This brace props a washer's brush mast from the side away from the lane. Its foot stands on a horizontal floor plate, the datum. Its head is welded under a horizontal plate, 90 by 82 mm, at 1,558 mm, and lies 629 mm nearer the mast than the foot.

The mast pulls it with up to 5 kN along its length. A shelf for the air cylinders, welded on at 314 mm, pushes it sideways with up to 1.5 kN. Water and weather reach it all round. Deliver 240 a year.

A rise of 1,558 mm and a run of 629 mm give a lean of 22° and a length of 1,680 mm. Both plates are level, so the two ends are parallel 22° saw cuts.

Square tube of 70 by 70 by 2.5 mm in S235 takes the 5 kN at 7.6 MPa. The shelf's push bends it by about 0.38 kN m, or 27 MPa, so some 35 MPa act together. At the mitred head the tube measures 75.5 by 70 mm, which leaves a ledge for the weld on the 90 by 82 mm plate.

The end plates close the tube. Two 12 mm vents in one wall open it for galvanising and drain it. They sit 17 mm from the ends, measured along the middle of the wall, which leaves only 10 mm below the lower hole. At 60 mm from the ends that hole would begin 50 mm above the floor plate, and zinc, and later water, would stand that deep in the foot, where frost can split the tube.

The part in CadQuery (millimetres):

```python
"""Strut, drawn lying along X: the middle of its head is at the origin, its foot at the far end.

The wall that faces down here, with the vents, is a side wall once the strut stands.
"""

import math

import cadquery as cq

SHEET = 2.5
RAIL = 70
SKIRT_POST = 120
RAIL_TUBE = (RAIL, RAIL, SHEET)
VENT = 12
VENT_IN = 17  # the lower vent then begins 10 mm above the floor plate, and drains the foot
STRUT_LEAN, STRUT_L = 22, 1680


def vents(*stations, aside=0):
    """Vents or drains in the lower wall of a tube that lies along X."""
    return (
        cq.Workplane("XY")
        .pushPoints([(x, aside) for x in stations])
        .circle(VENT / 2)
        .extrude(-SKIRT_POST)
    )


def mitred(tube, length, start, end):
    """A tube along X whose ends are sawn at these angles."""
    width, height, wall = tube
    blank = cq.Workplane("YZ").workplane(offset=-width)
    outside = blank.rect(width, height).extrude(length + 2 * width).edges("|X").fillet(2 * wall)
    inside = (
        blank.rect(width - 2 * wall, height - 2 * wall)
        .extrude(length + 2 * width)
        .edges("|X")
        .fillet(wall)
    )
    head = width * math.tan(math.radians(start))
    foot = width * math.tan(math.radians(end))
    between_cuts = (
        cq.Workplane("XY")
        .polyline([(-head, -width), (length - foot, -width), (length + foot, width), (head, width)])
        .close()
        .extrude(height, both=True)
    )
    return outside.cut(inside).intersect(between_cuts)


result = mitred(RAIL_TUBE, STRUT_L, STRUT_LEAN, STRUT_LEAN).cut(vents(VENT_IN, STRUT_L - VENT_IN))
```
